Design the frame that stiffens a thin plastic boat hull halfway between a bulkhead and the next frame, each 210 mm away. From the deck's top on the centreline, the deck's underside is 4 mm down. The hull's inner side is 154 mm out at 5 mm down and leans in 7° toward the bottom, which rises 12° each way from a keel 416 mm down; inside radii are 10 mm at the gunwale, where the side turns outward under the deck, 9 at the chine and 56 at the keel. Water outside can press with 4 kPa. Motor and sensor leads run past within 65 mm of the centreline, 20 to 65 mm down, and bilge water must reach a drain farther forward. The boats need 24 a year.

Only the skin needs support here, so a full wall would waste weight and block the leads. I make a U, open at the top: two arms 30 mm deep up the sides and a floor 50 mm deep at the keel, cut from 6 mm ASA sheet and bonded to hull and deck.

An arm carries 210 mm of skin. At 4 kPa that is 0.84 N/mm, and over 390 mm of height it gives 0.84 × 390² / 8 / 900 mm³ = 18 MPa, without counting the skin's help. ASA bears that for the short time a hull is pressed so deep.

A half-round of 14 mm radius at the keel lets bilge water through and leaves 32 mm of floor above it. The window's lower corners are rounded to 25 mm, where arm and floor meet. The sides stand 1 mm off the skin for adhesive, since a formed hull varies.

The model, in build123d:

```python
"""Middle rib."""

import math
from build123d import *

def cos(a):
    return math.cos(math.radians(a))


def tan(a):
    return math.tan(math.radians(a))


WALL = 4
DECK_HALF = 180
BODY_AFT, BODY_FORE = 600, 1840  # the parallel body
HULL_HALF, HULL_RUN_R, HULL_ENTRY_R, FLARE = 158, 11000, 1500, 7
SEAT, BOND, GLUE_LINE = 0.05, 0.2, 1  # adhesive where a piece seats on a plate, where it seats on the skin, and where it takes up the forming tolerance
GUNWALE_Z = -WALL - BOND
GUNWALE_R = 6
SHEER = -5
CHINE_R = 13
KEEL, KEEL_FORE, DEADRISE, KEEL_R, FOREFOOT_R = -420, 1320, 12, 60, 2800  # the keel runs straight aft, to carry the thrusters
RIB_T, RIB_DEPTH, RIB_FLOOR, RIB_R, LIMBER_R, LIMBER_Z = 6, 30, 50, 25, 14, 4
MIDDLE_RIB_Y = 730


def trapezoid(shape, r):
    (top, high), (bottom, low) = shape
    with BuildSketch() as outline:
        Polygon((-bottom, low), (bottom, low), (top, high), (-top, high), align=None)
        fillet(outline.vertices(), r)
    return outline.sketch


def fall(along, r, gap):
    """How far a line gap off the skin lies inside a straight side or keel, along past the start of its arc."""
    return r - math.sqrt((r - WALL - gap) ** 2 - max(0, along) ** 2)


def half_room(y, z, gap=GLUE_LINE):
    inside = max(fall(BODY_AFT - y, HULL_RUN_R, gap), fall(y - BODY_FORE, HULL_ENTRY_R, gap))
    return HULL_HALF - inside / cos(FLARE) + (z - SHEER) * tan(FLARE)


def keel_at(y):
    return KEEL + fall(y - KEEL_FORE, FOREFOOT_R, BOND if y < KEEL_FORE else SEAT) / cos(DEADRISE)  # on the forefoot, a plate's fore edge seats first


def hull_section(y, t):
    """A plate t thick across the hull at y: it is seated on the bottom, and has a glue line at the sides."""
    aft, keel, roll = y - t / 2, keel_at(y + t / 2), GUNWALE_Z + GLUE_LINE
    chine = half_room(aft, keel) / (1 - tan(FLARE) * tan(DEADRISE))
    with BuildSketch() as section:
        side = [(chine, keel + chine * tan(DEADRISE)), (half_room(aft, roll), roll), (2 * DECK_HALF, roll), (2 * DECK_HALF, roll + WALL)]
        Polygon((0, keel), *side, *[(-x, z) for x, z in side[::-1]], align=None)
        fillet(section.vertices().group_by(Axis.Y)[2].sort_by(Axis.X)[1:3], GUNWALE_R + WALL + GLUE_LINE)
        fillet(section.vertices().group_by(Axis.Y)[1], CHINE_R - WALL)
        fillet(section.vertices().sort_by(Axis.Y)[0], KEEL_R - WALL)
        split(bisect_by=Plane.XZ.offset(WALL + SEAT))
    return section.sketch


def open_section(y, t):
    with BuildSketch() as section:
        add(hull_section(y, t))
        with Locations((0, keel_at(y) + LIMBER_Z)):
            Circle(LIMBER_R, mode=Mode.SUBTRACT)  # limber hole
    return section.sketch


def window(y, top, depth):
    return trapezoid([(half_room(y, z) - depth, z) for z in (top, keel_at(y) + RIB_FLOOR)], RIB_R)


y = MIDDLE_RIB_Y

with BuildPart() as part:
    with BuildSketch():
        add(open_section(y, RIB_T))
        add(window(y, 2 * RIB_R, RIB_DEPTH), mode=Mode.SUBTRACT)
    extrude(amount=RIB_T)

result = part.part
```
